At the nose of a drone, a light plastic cover of about 0.3 kg needs a firm point to be screwed to, between two flat plates. The same piece keeps the plates apart. Datum: the common axis of the two plate screws, midway between the plates.

- The plates' inner faces lie 21 mm above and below the datum. An M3 screw comes through each and reaches 5 mm in.
- The plates end 5 mm outward of the axis.
- The cover's inner face is 7.9 mm outward at mid-height and leans inward by 3° going up.
- The cover's M3 screw enters at mid-height, square to that face, and reaches about 5 mm in. It is undone at every service.
- Outdoor use, with damp and vibration.
- One per drone, 50 a year.

A round spacer on the screws' axis would stop short of the cover, so the post is a small block that reaches past the plates' edges to it. It is milled from 6061-T6, which holds a thread through repeated servicing better than plastic would, and it is anodised against damp.

The block is 42 mm high and 10 mm wide. It runs from 5 mm behind the screw axis to the cover. Its front is cut at 3°, so the cover lies flat on it and is not bent when the screw is tightened.

The end threads are 9 mm deep and stop 12 mm from mid-height, clear of the cover's screw. That hole runs right through the block, square to the sloping face, so there is no blind end to tap.

The part in CadQuery (millimetres):

```python
"""Canopy post."""

import math
import cadquery as cq

ARM_Z = 560
PLATE_GAP = 42
POST_R, POST_BACK, POST_W, POST_SCREW, POST_SIDE_SCREW = 147, 142, 10, 9, 18
POST_HOLE_Z = (-8, 0)  # the tail's screw lies lower than the nose's, so that the canopy goes on one way only
CANOPY_Z, CANOPY_DRAFT = 537, 3
CANOPY_WALL = 1.9  # 3 mm sheet as it is drawn
CANOPY_SIDE = 158


def tan(angle):
    return math.tan(math.radians(angle))


def drill(at, along, d, depth):
    """A hole's tool, from a point, along a direction."""
    return cq.Workplane(cq.Plane(origin=at, normal=along)).circle(d / 2).extrude(depth)


def skirt_at(z, inset=0):
    """How far a side of the canopy stands from the centre, z above its rim."""
    return CANOPY_SIDE - inset - z * tan(CANOPY_DRAFT)


POST_FACE = skirt_at(ARM_Z - CANOPY_Z, CANOPY_WALL) - POST_R
SKIRT_NORMAL = cq.Vector(1, 0, tan(CANOPY_DRAFT)).normalized()
NOSE_Z = POST_HOLE_Z[1]
hole = (POST_FACE - NOSE_Z * tan(CANOPY_DRAFT), 0, NOSE_Z)

half, lean = PLATE_GAP / 2, PLATE_GAP / 2 * tan(CANOPY_DRAFT)
post = (
    cq.Workplane("XZ")
    .polyline([(POST_BACK - POST_R, -half), (POST_FACE + lean, -half), (POST_FACE - lean, half), (POST_BACK - POST_R, half)])
    .close()
    .extrude(POST_W / 2, both=True)
)
for s in (1, -1):
    post = post.cut(drill((0, 0, s * half), (0, 0, -s), 3, POST_SCREW))
post = post.cut(drill(hole, SKIRT_NORMAL * -1, 3, POST_SIDE_SCREW))

result = post
```
